On each side of a round bearing housing, a spherical cage needs a stiffener between its two curved plates. From the cage's centre, with y along the housing's axis and x crosswise, the housing's outer wall stands at x = 640 mm from y = 675 to 1,010. The curved plates have an inner radius of 1,060 and are 38 mm thick; their edges leave a slot 51 mm wide for this part, down to y = 150. Inside 1,050 mm a rotor turns, and nothing may stand beyond a radius of 1,150. The housing holds 7.6 t, of which 19 kN may pass through this stiffener. Thirty are needed a year.

The slot is 51 mm wide, so standard 50.8 mm plate fills it with 0.1 mm of root gap on each side. The rib is flame-cut from S355 and needs no forming, because its curve lies in the plane of the plate.

It is an arc from radius 1,060 to 1,140. The inside is flush with the curved plates and keeps 10 mm from the rotor. The outside stands 42 mm proud of them, which gives depth against bending and a corner on each side for the weld.

One end is cut straight at x = 640.1 to lie against the housing. There it meets the wall between about y = 845 and 943, well within the wall's length. The other end is cut square at y = 150. The section of 80 × 50.8 mm sees 19,000 / 4,064, about 5 MPa of direct stress; the curved plates along both sides keep it from bending alone.

The part in FreeCAD (millimetres):

```python
"""Short rib."""

import FreeCAD as App
import Part
from FreeCAD import Vector

IN_2 = 50.8
FIT_UP = 0.1                                # root gap of a weld
CAGE_BORE = 1060
RIB_R = 1140
RIB_END = 150
TURRET_R = 640


def make_short_rib():
    base = Vector(0, 0, -IN_2 / 2)
    ring = Part.makeCylinder(RIB_R, IN_2, base).cut(
        Part.makeCylinder(CAGE_BORE, IN_2, base))
    corner = Vector(TURRET_R + FIT_UP, RIB_END, -IN_2 / 2)
    return ring.common(Part.makeBox(RIB_R, RIB_R, IN_2, corner))


result = make_short_rib()
Part.show(result)
```
